This lid closes a drone's lithium battery and also carries the whole 0.7 kg pack, which hangs from it. With x forward and y left in the craft and z up from the case's rim (mm), the case runs from x = -122 to 55.5 and y = ±38, and the aircraft's belly lies flat above at z = 4.5; headed studs stand at x = -76 and 36, y = ±22, heads 6.4 wide with their upper faces at z = 2.2 and necks of 4, and the pack must slide 5 forward onto them, rising 0.7 against a seal. Where each stud's head enters the pack, a cap 14.1 x 9 and 3.5 deep, glued under the lid, keeps out the rain. The lid also passes a contact plate of 14 x 26 at x = -102, holds a circuit board whose top is at z = -4 by screws at (-100, ±22), and lets a sliding catch 6.2 wide rise through its tail edge while its 10.4 wide shoulders stay in. Knocks pull with 140 N, rain and a cell fire are to be reckoned with, and 10,000 are made a year.

A lid over cells should not feed a flame, so I mould it in V0-rated PC-ABS, which also welds well to a case of the same material. The sides are 1.4 mm thick and the whole top 2 mm, because the pack hangs there. The top's flat underside also takes the rims of the caps.

Each keyhole has a 7 mm entry, 5 mm ahead of the stud's home, and a slot 4.5 mm wide leading back. At the entry the slot's lower face is cut back by 0.7 mm, and it ramps down over 3 mm toward home, so sliding the pack forward lifts it onto its seal without a second movement. If two studs take all 140 N, each keyhole carries 70 N, which its slot edges bear at about 10 MPa. Bending is the harder test, and it sets the top's thickness: I don't count on the thin weld to clamp the rim, so 70 N at 16 mm from the side wall bends the top with 1120 N mm, over some 35.5 mm of its length (the cap's 14 and 16 to each side, less the 10.5 that the keyhole cuts out). A top as thin as the sides would see about 97 MPa, where PC-ABS yields near 55; at 2 mm the stress is about 47 MPa, not far under yield.

The rim has a small pointed ridge that melts in ultrasonic welding, and tongues that drop inside the case's wall to locate it. Two bosses hang down to the board. At the tail a notch passes the catch, and ears beside it stop the shoulders. Everything draws vertically, so the tool needs no slides.

CAD program (build123d, mm):

```python
"""Battery lid. Z is counted from 79 mm below the case's rim, so the brief's z = 0 is z = 79 here; x and y are the brief's."""

import math
from build123d import *

RIGHT, LEFT = -1, 1
SIDES = (RIGHT, LEFT)
WALL = 1.4  # mouldings
BOARD = 1.6
BOSS = 4.4
PILOT = 1.7
STUDS = [(x, side * 22) for x in (-76, 36) for side in SIDES]
CONTACT_X = -102
CONTACT_PLAN = [(CONTACT_X + x, y) for x, y in ((-7, -13), (7, -13), (7, 13), (-7, 13))]
BATTERY_SEAM_Z = 79
BATTERY_TOP = 83.3
BATTERY_SLIDE = 5
BATTERY_PLAN = [(-122, 38, 17), (55.5, 38, 5)]
GUARD_Z, GUARD_SCREWS = 73.4, [(-100, side * 22) for side in SIDES]  # protection board
STUD_D = 6.4
STUD_NECK = 4
KEYHOLE_Z = BATTERY_TOP - 2  # underside of the lid's top
KEYHOLE_RAMP = (3, 0.7)  # length and rise: the stud's head draws the pack up against its seal
CATCH = (-128.3, -122.3, 3.1)
CATCH_WING = (2.4, 5.2)


def tan(angle):
    return math.tan(math.radians(angle))


def both(half):
    """A whole outline, anticlockwise, from its left half."""
    return [(x, -y, *r) for x, y, *r in half] + list(reversed(half))


def oblong(x0, x1, y, centre=0):
    return [(x0, centre - y), (x1, centre - y), (x1, centre + y), (x0, centre + y)]


def ring(plan, z=0, r=3, inset=0, plane=Plane.XY):
    """The outline at height z, drawn in by inset, with round corners."""
    given = [Vector(p[0], p[1]) for p in plan]
    count = len(given)
    ways = [(given[(k + 1) % count] - given[k]).normalized() for k in range(count)]
    inward = [Vector(-w.Y, w.X) for w in ways]
    corners = [given[k] + (inward[k - 1] + inward[k]) * (inset / (1 + ways[k - 1].dot(ways[k]))) + Vector(0, 0, z) for k in range(count)]
    arcs = []
    for k, corner in enumerate(corners):
        turn = math.atan2(ways[k - 1].cross(ways[k]).Z, ways[k - 1].dot(ways[k]))
        radius = max((plan[k][2] if len(plan[k]) > 2 else r) - math.copysign(1, turn) * inset, 0.4)
        room = 0.48 * min((corner - corners[k - 1]).length, (corner - corners[(k + 1) % count]).length)
        reach = min(radius * math.tan(abs(turn) / 2), room)
        crown = corner + (ways[k] - ways[k - 1]).normalized() * reach * math.tan(abs(turn) / 4)
        arcs.append([plane.from_local_coords(p) for p in (corner - ways[k - 1] * reach, crown, corner + ways[k] * reach)])
    return Wire([edge for k in range(count) for edge in (Edge.make_three_point_arc(*arcs[k]), Edge.make_line(arcs[k][2], arcs[(k + 1) % count][0]))])


def hull(rows, wall=0, r=3, plane=Plane.XY, ruled=True):
    """A body through rows of (z, outline, inset, lift). With a wall it is the room inside, each row shifted by lift x wall."""
    return Solid.make_loft([ring(plan, z + lift * wall, r, inset + wall, plane) for z, plan, inset, lift in rows], ruled)


def slab(plan, z0, z1, r=1, draft=0, inset=0, plane=Plane.XY):
    """The outline raised from z0 to z1, narrowing by its draft."""
    if not draft:
        return Solid.extrude(Face(ring(plan, z0, r, inset, plane)), plane.z_dir * (z1 - z0))
    return Solid.make_loft([ring(plan, z0, r, inset, plane), ring(plan, z1, r, inset + abs(z1 - z0) * tan(draft), plane)], True)


def across(profile, half=100):
    """A side view in X and Z, drawn out to both sides."""
    return Solid.extrude(Face(Wire.make_polygon([(x, -half, z) for x, z in profile])), (0, 2 * half, 0))


def post(at, root, tip, d, draft=0.7):
    """An upright boss, or the core of a hole: d at its tip, growing toward its root."""
    plane = Plane((*at[:2], root), x_dir=(1, 0, 0), z_dir=(0, 0, tip - root))
    if not draft:
        return Solid.make_cylinder(d / 2, abs(tip - root), plane)
    return Solid.make_cone(d / 2 + abs(tip - root) * tan(draft), d / 2, abs(tip - root), plane)


def bore(d, z0, z1, at=(0, 0)):
    return post(at, z0, z1, d, 0)


def rib(x0, x1, y, root, tip, thick=1, draft=0.7):
    """An upright rib along X, as thick as given at its tip."""
    grow = abs(tip - root) * tan(draft)
    return Solid.make_loft([Wire.make_polygon([(*p, z) for p in oblong(x0 - more, x1 + more, thick / 2 + more, y)]) for z, more in ((root, grow), (tip, 0))], True)


def cross_rib(x, y0, y1, root, tip, thick=1, draft=0.7):
    return rib(y0, y1, -x, root, tip, thick, draft).rotate(Axis.Z, 90)


CATCH_GUIDE = both([(CATCH[0] - 0.6, CATCH[2] + 1.7), (CATCH[1] - CATCH_WING[0] - 1.8, CATCH[2] + 1.7), (CATCH[1] - CATCH_WING[0] - 1.7, CATCH_WING[1] + 1.7), (BATTERY_PLAN[0][0] + 1.2, CATCH_WING[1] + 1.7)])

plan = both(BATTERY_PLAN)
rows = [(BATTERY_SEAM_Z, plan, 0, -0.5), (BATTERY_TOP - 0.8, plan, 0.1, -0.8), (BATTERY_TOP, plan, 0.6, -1)]
under, (run, rise) = BATTERY_TOP - WALL / 2, KEYHOLE_RAMP
with BuildPart() as lid:
    add([hull(rows), slab(CATCH_GUIDE, BATTERY_SEAM_Z, BATTERY_SEAM_Z + 1.6, r=0.6, draft=2)])  # its ears keep the catch in
    add([hull(rows, WALL), slab(oblong(CATCH[0] - 2, CATCH[1], CATCH[2]), BATTERY_SEAM_Z - 1, BATTERY_TOP, r=0.4, inset=-0.15)], mode=Mode.SUBTRACT)
    add(slab(plan, BATTERY_SEAM_Z, BATTERY_SEAM_Z - 0.4, draft=30, inset=0.47).cut(slab(plan, BATTERY_SEAM_Z, BATTERY_SEAM_Z - 0.4, draft=-30, inset=1)))  # energy director
    add([cross_rib(x, *sorted((side * 33, side * 36.35)), under, BATTERY_SEAM_Z - 2, 1) for x in (-95, -40, 5, 45) for side in SIDES])  # tongues
    add([rib(x0, x1, 0, under, BATTERY_SEAM_Z - 2, 1) for x0, x1 in ((-120.35, -117.5), (51, 53.85))])
    add(slab(plan, KEYHOLE_Z, under, inset=WALL / 2))  # thickens the whole top to 2 mm, for the pack hangs from it
    add([post(at, under, GUARD_Z + BOARD, BOSS) for at in GUARD_SCREWS])
    for x, y in STUDS:  # keyholes
        ramp = across([(x + BATTERY_SLIDE - 1.4 - run, KEYHOLE_Z), (x + BATTERY_SLIDE, KEYHOLE_Z), (x + BATTERY_SLIDE, KEYHOLE_Z + rise), (x + BATTERY_SLIDE - 1.4, KEYHOLE_Z + rise)], STUD_D / 2 + 0.15).translate((0, y, 0))
        add([ramp, bore(STUD_D + 0.6, 78, 85, (x + BATTERY_SLIDE, y)), slab(oblong(x - STUD_NECK / 2, x + BATTERY_SLIDE, STUD_NECK / 2 + 0.25, y), 78, 85, r=STUD_NECK / 2)], mode=Mode.SUBTRACT)
    add([bore(PILOT, GUARD_Z, BATTERY_TOP - 1.1, at) for at in GUARD_SCREWS], mode=Mode.SUBTRACT)
    add(slab(CONTACT_PLAN, 80, 85, inset=-0.2), mode=Mode.SUBTRACT)

result = lid.part
```
